Design the cover for an autopilot board in a PA12 tray. Datum: the middle of the board's top face, z up, y lengthwise.

- Tray: 42 × 62 mm, 6 mm corners, 2.2 mm walls ending at z = 0. A lip, 1.2 to 2.2 mm in from the outside, rises to 1.6.
- Screws of 2.2 mm come up through the board at (±14.5, ±18) to z = 4.7. They must clamp the board.
- Upright sockets, 6 mm high, x by y: 4.5 × 13.9 at (−13.95, 4); 9.9 × 4.5 at (−11, −10.55), (11, −0.05) and (11.5, 9.45); 7.9 × 4.5 at (9.5, 24.45). Plugs enter from above.
- Lamp: 8 mm across, 11 high, at (0, 13), visible from all round.
- −y end: sockets facing out, x = −13 to 14, up to z = 4.5.
- +y end: USB plug, 10.6 × 8.5, centred at x = −3, z = 1.3.
- 10 a year.

Five sockets, a lamp and two end openings make an awkward shape for anything but printing, so the lid is PA12 like its tray.

Clamping the board comes first. Four 5 mm bosses reach down to the board's top, while the outer wall stops 0.3 mm short of the tray's. The screws therefore pull on the board and not on the rim. Their pilot holes are 1.7 mm wide and run 0.7 mm past the screw tips.

Inside, the wall is relieved to fit over the tray's lip with 0.3 mm all round. That leaves 0.9 mm of wall there.

The top is 1.6 mm thick and ends at z = 6.8, just above the socket mouths, so plugs go in without a deep well. Each opening is 0.9 mm larger than its socket. The lamp passes through an 8.6 mm hole and stands 4.2 mm proud. Above the USB opening the bevelled edge is cut away, as it would be too thin.

CAD program (CadQuery, mm):

```python
"""Autopilot lid. Its wall stops short of the tray's, so that the screws clamp the board between the bosses.

The origin is the middle of the tray's underside; the brief's datum, the board's top face, lies at z = 7.2 here.
"""

import cadquery as cq

BOARD_T = 1.6
CASE_L, CASE_W, CASE_H, CASE_CORNER, CASE_BEVEL = 62, 42, 14, 6, 1.2
CASE_WALL, CASE_FLOOR, CASE_LIP, CASE_LIP_H, CASE_PLAY = 2.2, 1.6, 1, 1.6, 0.3
CASE_BOSS_D = 5
CASE_SCREW_SEAT = 2.4
CASE_SCREW_L = 9.5
PILOT_BOARD_Z = 5.6
PILOT_HOLES = [(a * 14.5, b * 18) for b in (-1, 1) for a in (-1, 1)]
CASE_SEAM = PILOT_BOARD_Z + BOARD_T
LAMP_D = 8
LAMP_AT = (0, 13)
USB_X, USB_Z, USB_WINDOW = -3, CASE_SEAM + 1.3, (12, 9)  # clears the largest grip of a USB micro-B plug, 10.6 x 8.5
PH = dict(pitch=2, ends=3.9, width=4.5, off=-0.55)  # JST PH, 2 A: signals
PILOT_SOCKETS = {"power": (6, -14.5, 4, 90), "telemetry": (4, -11, -10, 0), "gps": (4, 11, 0.5, 0), "i2c": (4, 11.5, 10, 0), "switch": (3, 9.5, 25, 0)}
PILOT_END_SOCKETS = {"link": (8, -4, -24.5, 0), "receiver": (3, 10, -24.5, 0)}
ON = (True, True, False)
SIDES = (-1, 1)


def socket_length(ways, series=PH):
    return (ways - 1) * series["pitch"] + series["ends"]


def case_outline(inset=0):
    return cq.Sketch().rect(CASE_W - 2 * inset, CASE_L - 2 * inset).vertices().fillet(CASE_CORNER - inset).reset()


def case_windows():
    """The openings in both end walls: one for the two side-entry sockets, one for the USB plug."""
    ends = [x + s * (socket_length(ways) / 2 + 2 * CASE_PLAY) for ways, x, *_ in PILOT_END_SOCKETS.values() for s in SIDES]
    sockets = cq.Workplane("XY", origin=((min(ends) + max(ends)) / 2, -CASE_L / 2, CASE_SEAM - CASE_PLAY)).box(
        max(ends) - min(ends), 3 * CASE_WALL, PH["width"] + 3 * CASE_PLAY, centered=ON
    )
    usb = (
        cq.Workplane("XY", origin=(USB_X, CASE_L / 2, USB_Z))
        .box(USB_WINDOW[0], 3 * CASE_WALL, USB_WINDOW[1])
        .box(USB_WINDOW[0], 2 * CASE_BEVEL, CASE_H, centered=ON)  # takes away the bevel's thin edge above it
    )
    return sockets.union(usb)


seam = cq.Workplane("XY", origin=(0, 0, CASE_SEAM))
lid = (
    cq.Workplane("XY", origin=(0, 0, CASE_SEAM + CASE_PLAY))
    .placeSketch(case_outline())
    .extrude(CASE_H - CASE_SEAM - CASE_PLAY)
    .faces(">Z")
    .edges()
    .chamfer(CASE_BEVEL)
    .cut(seam.placeSketch(case_outline(CASE_WALL)).extrude(CASE_H - CASE_SEAM - CASE_FLOOR))
    .cut(seam.placeSketch(case_outline(CASE_WALL - CASE_LIP - CASE_PLAY)).extrude(CASE_LIP_H + CASE_PLAY))
    .union(seam.pushPoints(PILOT_HOLES).circle(CASE_BOSS_D / 2).extrude(CASE_H - CASE_SEAM - 1))
    .cut(seam.pushPoints(PILOT_HOLES).circle(0.85).extrude(CASE_SCREW_SEAT + CASE_SCREW_L + 0.7 - CASE_SEAM))  # pilot for the tapping screw
)
for ways, x, y, turn in PILOT_SOCKETS.values():
    lid = lid.cut(
        cq.Workplane("XY", origin=(x, y, CASE_H))
        .transformed(rotate=(0, 0, turn))
        .center(0, PH["off"])
        .rect(socket_length(ways) + 3 * CASE_PLAY, PH["width"] + 3 * CASE_PLAY)
        .extrude(-CASE_FLOOR)
    )
lid = lid.cut(cq.Workplane("XY", origin=(*LAMP_AT, CASE_H)).circle(LAMP_D / 2 + CASE_PLAY).extrude(-CASE_FLOOR))
lid = lid.cut(case_windows())

result = lid
```
